This body joins a heavy robot's roll axis to its tilt axis. Zero is where the two cross.

- Rear: roll reducer's output at 255 mm; pilot 120 × 6 mm, twenty M10 threads on a 176 circle.
- Right: tilt reducer's output at 60 mm; same pilot and circle, fourteen M10 threads, two 12 mm dowels toward the rear.
- Left: a bearing of 75 mm bore, from 72 to 87 mm, carries the tilting housing. Inside it a 62 mm gear bearing sits from 50 to 66 mm and takes thrust. The housing's oil seal, also of 75 mm bore, runs on this body from 65 to 71 mm.
- Along the roll axis: a gear cartridge with lands of 98 mm (rear) and 96 mm (front), its flange seated 231 mm back with six M5 screws.
- Under the rear flange's rim, 243 mm back: a grease port for the roll reducer, closed by an M10 × 1 taper plug.
- An emergency stop brings 8,400 N m about either axis and 10 kN across.
- Coolant outside, grease inside; 400 a year.

Two gear axes must cross squarely inside a closed, grease-tight shell, so one ductile-iron casting holds every seat. Cores make the inside, and the seats are bored afterwards.

Each reducer gets a 238 mm flange with 33 mm under the screw heads. Between them the neck is narrowest about 130 mm behind the centre: 120 mm outside and 102 inside. There the emergency stop bends it with 8.4 + 10 × 0.13 = 9.7 kN m. Over a section modulus of 81,000 mm³ that is 120 MPa, which ductile iron bears well.

The bore is relieved between the cartridge's two lands, so only short lengths need a close fit. The front land is 2 mm smaller, so the cartridge slides in freely until both lands meet.

On the left a 74.98 mm hub takes the housing's bearing. The gear bearing sits inside it, with a groove for a circlip against the thrust.

The part in CadQuery (millimetres):

```python
"""Wrist body."""

import math
import cadquery as cq

FOREARM = 1250
STOCK = 3  # on the machined faces of castings
LEAD = 0.8  # lead-in chamfers
SLIP = 0.04
PITCH = {5: 0.8, 6: 1}
TAP_DRILL = {5: 4.2, 6: 5}
CLEARANCE = {10: 11}
SINK = {10: 17.5}


def cos(angle):
    return math.cos(math.radians(angle))


def sin(angle):
    return math.sin(math.radians(angle))


def evenly(count, first=0):
    return tuple(first + 360 * k / count for k in range(count))


# circles of holes are (radius, angles)
REDUCER_FACE, REDUCER_PILOT, REDUCER_PILOT_HEIGHT = 80, 120, 6
WRIST_CARRIER_BOLTS = (88, evenly(20, 9))
J5_CARRIER_BOLTS = (88, tuple(a for a in evenly(20, 9) if cos(a) > -0.5))
J5_DOWELS = (88, (135, 225))  # two dowels stand for the screws that the wrist's neck leaves no room for
B3815_BORE = 75
B6206_OUTSIDE, B6206_WIDTH = 62, 16
CIRCLIP_GROOVE = (65, 2.15)
PLUG = 10
PORT_PITCH = 1
PORT_THREAD = 11
ZERO_MARK = (4, 3)
DOWEL = (12, 30)
NOSE = 915
BODY_REAR, BODY_RIGHT, BODY_FLANGE, BODY_GRIP = NOSE + REDUCER_FACE - FOREARM, -60, 238, 33
BODY_NOSE, BODY_ROOM, BODY_LEFT, HUB_END = 124, 94, 62, 86  # the hub's bearing carries the tilting housing's left side
CARTRIDGE = (98, 96)
CARTRIDGE_NOSE = 50
CARTRIDGE_SEAT = -231
CARTRIDGE_BOLTS = (54.5, evenly(6))
MITRE_BEARING_AT = 50
BODY_RIM, BODY_RIM_HOLES = BODY_REAR + 12, (BODY_FLANGE / 2, (-18, 18))
NECK_CORES, FRONT_LAND = [d - 2 * STOCK for d in CARTRIDGE], (-92, 2 - CARTRIDGE_NOSE)
ALONG_X, ALONG_Y = "ZX", "ZY"  # sketch planes whose second axis is X or Y


def outline(points):
    """A sketch through points (u, v) or (u, v, corner radius)."""
    sketch = cq.Sketch().polygon([p[:2] for p in [*points, points[0]]])
    for u, v, radius in (p for p in points if len(p) > 2):
        sketch = sketch.vertices(cq.selectors.NearestToPointSelector((u, v, 0))).fillet(radius).reset()
    return sketch


def turned(plane, profile):
    """A profile of (radius, position) revolved about the plane's second axis."""
    return cq.Workplane(plane).placeSketch(outline(profile)).revolve(360, (0, 0, 0), (0, 1, 0))


def band(inner, outer, z0, z1):
    return [(inner / 2, z0), (outer / 2, z0), (outer / 2, z1), (inner / 2, z1)]


def bore(d, mouth, end):
    """The profile of a bore with a lead-in chamfer at its mouth."""
    r, lead = d / 2, math.copysign(LEAD, end - mouth)
    return [(0, end), (r, end), (r, mouth + lead), (r + LEAD, mouth), (0, mouth)]


def across_x(x):
    return cq.Workplane("YZ", origin=(x, 0, 0))


def across_y(y):
    return cq.Workplane(cq.Plane((0, y, 0), (1, 0, 0), (0, 1, 0)))


def circle(radius, angles):
    return [(radius * cos(a), radius * sin(a)) for a in angles]


def drilled(spots, d, depth):
    return spots.circle(d / 2).extrude(depth, combine=False)


def tapped(spots, size, length):
    """Tapped holes; a blind one is drilled deeper than its thread, for the tap's lead and the drill's point."""
    depth = length + math.ceil(1.5 * PITCH[size] + TAP_DRILL[size] / 5)
    return drilled(spots, TAP_DRILL[size], depth).union(drilled(spots, size, length))


# casting
r, seat = BODY_FLANGE / 2, BODY_REAR + BODY_GRIP + 2
neck = turned(ALONG_X, [
    (0, BODY_REAR - STOCK), (r, BODY_REAR - STOCK), (r, seat - 12, 4), (104, seat, 3), (74, seat, 5),
    (67, seat + 22, 30), (66, -152, 20), (60, -132, 20), (60, -20), (0, -20)])

face = BODY_RIGHT + BODY_GRIP + 1
head = turned(ALONG_Y, [
    (0, BODY_RIGHT - STOCK), (r, BODY_RIGHT - STOCK), (r, -42, 4), (102, face, 3), (76, face, 5), (BODY_NOSE / 2, 2, 30),
    (BODY_NOSE / 2, BODY_LEFT, 12), (41, BODY_LEFT), (40.5, HUB_END + STOCK), (0, HUB_END + STOCK)])

block = cq.Workplane("XY", origin=(-182, 0, 0)).box(48, 70, 2 * 69).edges("|Z").fillet(16)

(rear, front), free = (d / 2 for d in NECK_CORES), CARTRIDGE[0] / 2 + 2
neck_core = turned(ALONG_X, [
    (0, BODY_REAR - 10), (rear, BODY_REAR - 10), (rear, CARTRIDGE_SEAT + 34), (free, CARTRIDGE_SEAT + 39),
    (free, FRONT_LAND[0]), (front, FRONT_LAND[0] + 12), (front, -15), (0, -15)])
head_core = turned(ALONG_Y, [
    (0, BODY_RIGHT - 10), (BODY_ROOM / 2, BODY_RIGHT - 10), (BODY_ROOM / 2, 46, 12), (28, 46), (28, HUB_END + 10), (0, HUB_END + 10)])

body = neck.union(head).union(block).cut(neck_core).cut(head_core)

# rear flange and the cartridge's seats
carrier_holes = across_x(BODY_REAR).pushPoints(circle(*WRIST_CARRIER_BOLTS))
cartridge_holes = across_x(CARTRIDGE_SEAT).pushPoints(circle(*CARTRIDGE_BOLTS))
body = (
    body
    .cut(turned(ALONG_X, band(0, BODY_FLANGE + 16, BODY_REAR - STOCK, BODY_REAR)))
    .cut(turned(ALONG_X, bore(REDUCER_PILOT, BODY_REAR, CARTRIDGE_SEAT)))
    .cut(turned(ALONG_X, bore(CARTRIDGE[0], CARTRIDGE_SEAT, CARTRIDGE_SEAT + 40)))
    .cut(turned(ALONG_X, band(0, CARTRIDGE[1], *FRONT_LAND)))  # too deep for an end mill: the boring head takes all of it
    .cut(tapped(cartridge_holes, 5, 11))
    .cut(turned(ALONG_X, band(157, BODY_FLANGE + 4, BODY_REAR + BODY_GRIP, BODY_REAR + BODY_GRIP + 6)))
    .cut(drilled(carrier_holes, CLEARANCE[10], BODY_GRIP))
)

# right flange
dowel_holes = across_y(BODY_RIGHT).pushPoints(circle(*J5_DOWELS))
screw_holes = across_y(face).pushPoints(circle(*J5_CARRIER_BOLTS))
screw_sinks = across_y(face - 1).pushPoints(circle(*J5_CARRIER_BOLTS))
body = (
    body
    .cut(turned(ALONG_Y, band(0, BODY_FLANGE + 16, BODY_RIGHT - STOCK, BODY_RIGHT)))
    .cut(turned(ALONG_Y, bore(REDUCER_PILOT, BODY_RIGHT, BODY_RIGHT + REDUCER_PILOT_HEIGHT + 1)))
    .cut(drilled(dowel_holes, DOWEL[0], DOWEL[1] / 2))
    .cut(drilled(screw_holes, CLEARANCE[10], -(BODY_GRIP + 1 + STOCK)))
    .cut(drilled(screw_sinks, SINK[10], 1 + STOCK))
)

# hub; a circlip takes the bevel's thrust off the bearing
spigot = (B3815_BORE - SLIP / 2) / 2
clip = MITRE_BEARING_AT + B6206_WIDTH
body = (
    body
    .cut(turned(ALONG_Y, band(0, 100, HUB_END, HUB_END + STOCK)))
    .cut(turned(ALONG_Y, [(spigot, BODY_LEFT + 2), (116 / 2, BODY_LEFT + 2), (116 / 2, HUB_END),
                          (spigot - LEAD, HUB_END), (spigot, HUB_END - LEAD)]))
    .cut(turned(ALONG_Y, bore(B6206_OUTSIDE, HUB_END, MITRE_BEARING_AT)))
    .cut(turned(ALONG_Y, band(0, CIRCLIP_GROOVE[0], clip, clip + CIRCLIP_GROOVE[1])))
)

# grease port: a fine thread, and the way on into the chamber
port = cq.Workplane("XY", origin=(BODY_RIM, 0, -BODY_FLANGE / 2))
body = (
    body
    .cut(drilled(port, PLUG - PORT_PITCH, PORT_THREAD + 4))
    .cut(drilled(port, PLUG, PORT_THREAD))
    .cut(drilled(port, PLUG - 2, (BODY_FLANGE - REDUCER_PILOT) / 2 + 1))
)

# tapped holes in the rim
for y, z in circle(*BODY_RIM_HOLES):
    rim = cq.Workplane(cq.Plane((BODY_RIM, y, z), (1, 0, 0), (0, -y, -z)))
    body = body.cut(tapped(rim, 6, 10))

# Each axis stands at zero when the marks on its two links are in line; its encoder gives the rest
zero_marks = cq.Workplane("XY", origin=(0, 0, BODY_FLANGE / 2)).pushPoints([(BODY_RIM, 0), (0, BODY_RIGHT + 8)])
body = body.cut(drilled(zero_marks, ZERO_MARK[0], -ZERO_MARK[1]))

result = body
```
